A robot's forearm axis must turn 185° each way and be stopped before 188°, more than a fixed stop allows, so a loose piece is dragged along between two ends. It runs in an arc-shaped track in the forearm's front face, 7 mm wide, 6 mm deep and 45.5 mm in radius, whose round ends lie 38.4° to either side of the bottom. The wrist's stop lug, at the top in mid-range, spans 10° to each side on the same radius and reaches from 1 to 12 mm in front of that face, where the wrist's flat back closes the space; the drive's peak is 44 N m, and 300 pieces are needed a year.

The piece is a short arc with round ends that fit the ends of the track. Its length sets the stop. It spans 22.6° from tip to tip, so the lug halts at 180 + 38.4 - 22.6 - 10 = 185.8°. Two degrees more length would stop the axis short of 185°.

It is 6.8 mm wide in the 7 mm track, so it slides without jamming. It is 17.5 mm high in the 18 mm between the track's floor and the wrist's back, which keeps it in without any fastening.

The peak torque pushes with 44 / 0.0455 = 967 N, about 6.5 mm in front of the track. The bending stress is only about 20 MPa. I still choose 42CrMo4, because an overrun strikes the ends hard over a small contact. It is milled from block and blackened.

The part in build123d (millimetres):

```python
"""A4 stop slider. The wrist's lug drags it to the end of its track, so that A4 stops beyond half a turn each way."""

import math
from build123d import *

A4_STOP_R = 45.5
A4_SLIDER = (7, 6.8, 17.5)


def spot(side, level, point=(0, 0)):
    place = list(point[:2])
    place.insert("XYZ".index(side[-1]), level)
    return Vector(*place)


def polar(r, angle, centre=(0, 0)):
    return centre[0] + r * math.cos(math.radians(angle)), centre[1] + r * math.sin(math.radians(angle))


def outline(corners, side="Z", level=0):
    """A face through corners (u, v) or (u, v, radius)."""
    points, turns = [spot(side, level, c) for c in corners], []
    for k, corner in enumerate(corners):
        p, r = points[k], corner[2] if len(corner) > 2 else 0
        a, b = (points[k - 1] - p).normalized(), (points[(k + 1) % len(points)] - p).normalized()
        half = math.acos(max(-1, a.dot(b))) / 2
        turns.append([p + a * (r / math.tan(half)), p + (a + b).normalized() * (r / math.sin(half) - r), p + b * (r / math.tan(half))] if r else [p])
    edges = []
    for turn, following in zip(turns, turns[1:] + turns[:1]):
        if len(turn) == 3:
            edges.append(Edge.make_three_point_arc(*turn))
        if (following[0] - turn[-1]).length > 1e-6:
            edges.append(Edge.make_line(turn[-1], following[0]))
    return Face(Wire(edges))


def slider_plan():
    """An arc about the A4 axis, with round ends."""
    half, r = A4_SLIDER[0], A4_SLIDER[1] / 2
    end = lambda radius, way: (*polar(r, way * (half + 90), polar(radius, way * half)), r)
    return [corner for way, radius in ((1, A4_STOP_R + r), (-1, A4_STOP_R - r)) for corner in (end(radius, -way), (radius / math.cos(math.radians(half)), 0, radius), end(radius, way))]


with BuildPart() as slider:
    extrude(outline(slider_plan()), A4_SLIDER[2])

result = slider.part
```
